Each side of our coater's cabinet has a service opening, and mains wiring lies behind it. Please design the cover, which comes off only with a tool and lies flush with the wall.

Points are (y, z) from the chamber's axis and the bench. The opening's corners are (-129.6, 270.6), (212.4, 270.6), (269.7, 134.9), (222.3, 59.4) and (-134.6, 59.4), with 5.6 mm radii. The other side's opening is its mirror image. A ledge 15.6 mm wide lies 2 mm below the wall's outer face. It has M3 nuts at (-122, 262), (207, 262), (260, 135), (218, 68) and (-126, 68).

The cover carries a black trim of cast polyurethane on its outside, with M3 threads at (-70, 230), (-25, 118), (95, 116) and (205, 116), screwed from within. The trim shrinks and grows more than metal does; allow for 30 K. We build 40 machines, so 80 covers a year.

A flat sheet of DC01 does this job, laser cut and powder coated. At 2 mm it fills the depth of the ledge and ends flush with the wall. A gap of 0.6 mm all round leaves room for the coat and for setting it straight. Since it has no bends, the same blank turned over fits the other side, and all 80 a year are cut to one drawing.

Five 3.4 mm holes take the M3 screws into the ledge.

Mains wiring lies behind the cover, and the powder coat keeps the screws from earthing it dependably, so a loose wire could make it live. So each cover has an M6 x 12 weld stud on its inner face at (0, 105), for an earth wire from the cabinet. It is welded on before the cover is coated, with thread and seat masked. The stud turns the one blank into 40 left and 40 right covers. The model shows a left one; a right one has its stud at the same place on the other face.

The trim needs more care. Polyurethane grows by about 0.00009 per kelvin more than steel, and its farthest screw is 230 mm from the one at (-25, 118): 230 x 0.00009 x 30 = 0.6 mm. So only that screw has a round hole. The other three stand in slots of 3.8 x 5.8 mm that point at it and let an M3 screw move 1.4 mm either way. The trim covers them.

The model, in FreeCAD:

```python
"""Side panel, drawn lying flat: x and y here are the cabinet's y and z."""

import FreeCAD as App
import Part
from FreeCAD import Vector

CLEAR = {2: 2.4, 3: 3.4, 4: 4.5, 5: 5.5, 6: 6.6, 8: 9}  # clearance holes
WALL = 2
PANEL_OUTLINE = [(-129, 270, 5), (212, 270, 5), (269, 135, 5), (222, 60, 5), (-134, 60, 5)]
PANEL_SCREWS = [(-122, 262), (207, 262), (260, 135), (218, 68), (-126, 68)]
TRIM_SCREWS = [(-70, 230), (-25, 118), (95, 116), (205, 116)]
TRIM_FIXED, FLOAT_W, FLOAT_RUN = TRIM_SCREWS[1], 3.8, 1  # a casting's other screws stand in slots: width, and run each way
PANEL_STUD, STUD = (0, 105), [(7.5, 0.8), (6, 12)]  # earth stud M6 x 12: its place; diameter and height of flange and thread


def outline(corners, height):
    """A plate with (x, y, r) corners, each rounded."""
    points = [Vector(x, y, 0) for x, y, r in corners]
    plate = Part.Face(Part.makePolygon(points + points[:1])).extrude(Vector(0, 0, height))
    for x, y, r in corners:
        middle = Vector(x, y, height / 2)
        edge = min(plate.Edges, key=lambda e: e.CenterOfMass.distanceToPoint(middle))
        plate = plate.makeFillet(r, [edge])
    return plate


def floating_slots(places, fixed, height):
    """Screw slots that point at the one place where a casting is fixed, so that it can shrink and grow."""
    slots = []
    r = FLOAT_W / 2
    for p in (Vector(*p, 0) for p in places if p != fixed):
        along = (Vector(*fixed, 0) - p).normalize()
        side = Vector(0, 0, 1).cross(along)
        a, b = p + along * FLOAT_RUN, p - along * FLOAT_RUN
        wire = Part.Wire([
            Part.Arc(a - side * r, a + along * r, a + side * r).toShape(),
            Part.LineSegment(a + side * r, b + side * r).toShape(),
            Part.Arc(b + side * r, b - along * r, b - side * r).toShape(),
            Part.LineSegment(b - side * r, a - side * r).toShape(),
        ])
        slots.append(Part.Face(wire).extrude(Vector(0, 0, height)))
    return slots


panel = outline(PANEL_OUTLINE, WALL)
holes = [Part.makeCylinder(CLEAR[3] / 2, WALL, Vector(x, y, 0)) for x, y in [*PANEL_SCREWS, TRIM_FIXED]]
panel = panel.cut(holes + floating_slots(TRIM_SCREWS, TRIM_FIXED, WALL))
# Welded on the cut blank; z = 0 is a left cover's inner face, and a right cover has its stud on the other face
panel = panel.fuse([Part.makeCylinder(d / 2, h, Vector(*PANEL_STUD, 0), Vector(0, 0, -1)) for d, h in STUD])

result = panel
Part.show(result)
```
